Each of a welding gantry's two end trucks is a welded box on two wheels, and this is its long wall on the side facing the work. Measured from the floor under the truck's middle, it carries a column flange at 975 mm height, 1,140 long, and joins wheel shelves at 557 to 577 (640 to 1,060 each way), bulkheads up to 920 (at 590), a drive's plate at 475 to 495 (240 each way) and guide plates with their undersides at 400 (1,065 to 1,155). At each end it also joins a folded 8 mm hood, whose outside rises at 1,170 from 400 to 672 and slopes from there to 975 at 525. On one truck an 80 x 140 deck bearer is welded flat against it, from 524 to 664 high and out to the truck's end at 1,170. The wall takes half the truck's load, 20 kN, from the column to wheels 850 each way. The truck is lashed down at both ends for transport. We need 80 a year.

The wall links the column's foot to the wheels and closes the box, so I make it one flat plate, laser-cut from 12 mm S235. It is 2,340 long, with its lower edge at 400, level with the guide plates.

The middle is 575 high. With 20 kN midway between wheels 1,700 apart, the moment is 8.5 kN m and the stress 8.5 × 10⁶ / (12 × 575² / 6) = 13 N/mm². The moment fades toward the wheels, so the top edge slopes down from 525 each side of the middle. It ends 672 high at the nose, just above the deck bearer's 664, which therefore lies against plate over its full height.

A 30 mm lashing hole sits 1,000 each way and 465 high. That is clear of the guide plate below it, the wheel shelf above it and the bearer. There are no other openings.

The model, in CadQuery:

```python
"""Truck inner side, laid flat: x runs along the truck from its middle, y is the height above the floor, and z goes through the plate."""

import cadquery as cq

TRUCK_L = 2340
TRUCK_T = 12
TRUCK_FLAT = 1050
TRUCK_LOW, TRUCK_NOSE, TRUCK_TOP = 400, 672, 975
LASHING_D, LASHING_HOLES = 30, [(-1000, 465), (1000, 465)]

half = [(TRUCK_L / 2, TRUCK_LOW), (TRUCK_L / 2, TRUCK_NOSE), (TRUCK_FLAT / 2, TRUCK_TOP)]

result = (
    cq.Workplane("XY")
    .polyline(half + [(-y, z) for y, z in half[::-1]])
    .close()
    .pushPoints(LASHING_HOLES)
    .circle(LASHING_D / 2)
    .extrude(TRUCK_T)
)
```
